- Fixed part of a drone's outrunner motor: it holds the winding core and both shaft bearings, and bolts to the pod below.
- Datum: underside z = 0, rotor axis x = y = 0; mm.
- Pod: flat, 61 wide across y and 66 at the screws, with M4 screws coming up at (±11, ±28). Three motor leads in a grommet for an 18 hole pass at x = -32.
- Bearings: two of 12 x 28 x 8, at z = 4 to 12 and 20 to 28. Upward thrust comes through the lower one's outer ring.
- Winding core: 36 bore, seated at z = 11 on a ring of 42 outside diameter, glued. Coils start at z = 8, from radius 36 outward.
- The turning magnet ring is 104 outside and starts at z = 6.
- Thrust 245 N, torque 10 N·m at peak; cooling air should reach the coils from below.
- Spray and dust. 2,400 a year.

What matters is that both bearings and the core share one axis, so I turn the piece from 6061 bar as a flange with a tower.

The flange is 100 mm across and 4.5 mm thick, which leaves 1.5 mm under the magnet ring. The tower is 36 mm outside, for the core, on a 42 mm foot whose top at z = 11 is the core's seat.

Each bearing goes in from its own end, into a bore of 27.99 mm for a light press. An 8 mm land of 24 mm bore stands between them. The lower bearing pushes up against it, so thrust goes into solid metal and needs no ring or glue.

Four M4 threads run through the flange. At 30 mm radius, 10 N·m puts about 83 N on each screw. An 18 mm hole passes the leads, and six of 12 mm let air up to the coils from beside the pod, which covers less than 2 mm of their inner edge. A jig places all the holes, and anodising protects the surface.

The part in FreeCAD (millimetres):

```python
"""Motor base. Its underside, z = 0 in the brief, is at z = 46 here."""

import FreeCAD as App
import Part
from FreeCAD import Vector

Z = Vector(0, 0, 1)


def grid(xs, ys):
    return [(x, y) for x in xs for y in ys]


def pair(size, middle=0):
    return (middle - size, middle + size)


SHEET = 2
POD_TOP = 44
MOTOR_SCREWS = grid(pair(11), pair(28))
PHASE_X, PHASE_HOLE = -32, 18
BASE_Z, BASE_D, BASE_T = POD_TOP + SHEET, 100, 4.5
BASE_VENTS, BASE_VENT_D = grid((-18, 0, 18), pair(37)), 12
TOWER_D, TOWER_FOOT_D, TOWER_TOP = 36, 42, 74
BEARING_D = 28
BEARING_W = 8
BEARING_SEAT = 27.99
BEARING_Z = (50, TOWER_TOP - BEARING_W)
STATOR_Z = 57


def about_z(profile):
    """Half a section from points (radius, z)."""
    points = [Vector(r, 0, z) for r, z in profile]
    return Part.Face(Part.makePolygon(points + points[:1]))


def hole(at, along, d, depth):
    return Part.makeCylinder(d / 2, depth, Vector(*at), along)


BASE_PROFILE = [
    (BASE_D / 2 - 0.5, BASE_Z),
    (BASE_D / 2, BASE_Z + 0.5),
    (BASE_D / 2, BASE_Z + BASE_T - 0.5),
    (BASE_D / 2 - 0.5, BASE_Z + BASE_T),
    (TOWER_FOOT_D / 2, BASE_Z + BASE_T),
    (TOWER_FOOT_D / 2, STATOR_Z),
    (TOWER_D / 2 - 0.02, STATOR_Z),
    (TOWER_D / 2 - 0.02, TOWER_TOP - 0.6),
    (TOWER_D / 2 - 0.6, TOWER_TOP),
]
BASE_BORE = [
    (BEARING_D / 2 + 0.5, TOWER_TOP),
    (BEARING_SEAT / 2, TOWER_TOP - 0.5),
    (BEARING_SEAT / 2, BEARING_Z[1]),
    (12, BEARING_Z[1]),
    (12, BEARING_Z[0] + BEARING_W),
    (BEARING_SEAT / 2, BEARING_Z[0] + BEARING_W),
    (BEARING_SEAT / 2, BASE_Z + 0.5),
    (BEARING_D / 2 + 0.5, BASE_Z),
]
BASE_HOLES = [
    *(hole((x, y, BASE_Z + BASE_T), -Z, 4, BASE_T + 2) for x, y in MOTOR_SCREWS),
    hole((PHASE_X, 0, BASE_Z + BASE_T), -Z, PHASE_HOLE, BASE_T + 1),
    *(hole((x, y, BASE_Z + BASE_T), -Z, BASE_VENT_D, BASE_T + 1) for x, y in BASE_VENTS),
]

part = about_z(BASE_PROFILE + BASE_BORE).revolve(Vector(0, 0, 0), Z, 360)

result = part.cut(BASE_HOLES)
Part.show(result)
```
